A walking exoskeleton pushes against the wearer's pelvis through a foam pad. This part backs the pad and joins the lower ends of the frame's two back stays.

Heights are from the hip axis, widths from the middle of the back.

- Stays: 15 mm wide, centred 60 mm either side, flat in front from 55 mm below the axis to 42 mm above it. There they step forward, so the part must end below that.
- Each stay has M4 threads at -45 and +20 mm.
- Support wanted behind the pelvis: at least 180 mm wide and 95 mm high, with no sharp corners toward the buttocks.
- Load: about 600 N, spread by the pad.
- Indoor use, close to the body.
- 25 a year.

The part is a flat bridge over two stays, so sheet cut to outline is enough and needs no tool. I chose 3 mm aluminium 7075-T6, because the sums below rule out ABS of that thickness.

The plate is 204 mm wide and runs from -70 to +40 mm, 2 mm short of the step in the stays. Between the stays 105 mm is unsupported. With 600 N spread over the width, that is 2.94 N/mm. Taken as a simple span, the moment is 2.94 × 105² / 8 = 4,050 Nmm. The section is 110 × 3² / 6 = 165 mm³, which gives 25 MPa. ABS yields at about 40 MPa, but this push returns with the steps, and for that it bears only about 15 MPa. It is also too soft: with a modulus of 2,200 MPa and 110 × 3³ / 12 = 248 mm⁴, the middle bows 5 × 2.94 × 105⁴ / (384 × 2,200 × 248) = 8.5 mm.

So the plate is cut from aluminium. The same 25 MPa is far below the 150 MPa or so that 7075-T6 bears however often the push returns, and with a modulus of 71,000 MPa the bow is 0.3 mm. It weighs about 180 g, against 70 g in ABS. The outline is broken by 0.5 mm on both faces, and the plate is anodised against sweat.

The lower corners have a 50 mm radius, so no corner digs in when the wearer sits. The upper ones have 10 mm. Four 4.5 mm holes match the stays' threads.

CAD program (CadQuery, mm):

```python
"""Sacral plate, of anodised aluminium 7075-T6. Bridges the tails of the two stays, which push the pelvis forward."""

import cadquery as cq

CLEAR = {3: 3.4, 4: 4.5, 5: 5.5, 6: 6.6, 8: 9}
STAY_X = 60  # two tapered ribs on edge carry the hips' torque up the back and down to the pelvis
SACRAL_SCREWS = [(STAY_X, y) for y in (-45, 20)]
SACRUM = [(102, -70, 50), (102, 40, 10)]
SACRAL = (3, 10)  # plate, pad
SACRAL_EDGE = 0.5  # broken round the outline, on both faces


def either_side(points):
    return [(side * x, y) for side in (-1, 1) for x, y in points]


(half_width, bottom, bottom_radius), (_, top, top_radius) = SACRUM

plate = (
    cq.Workplane("XY", origin=(0, bottom, 0))
    .box(2 * half_width, top - bottom, SACRAL[0], centered=(True, False, False))
    .edges("|Z and <Y")
    .fillet(bottom_radius)
    .edges("|Z and >Y")
    .fillet(top_radius)
    .faces("|Z")
    .edges()
    .chamfer(SACRAL_EDGE)
    .faces(">Z")
    .workplane(origin=(0, 0, SACRAL[0]))
    .pushPoints(either_side(SACRAL_SCREWS))
    .hole(CLEAR[4])
)

result = plate
```
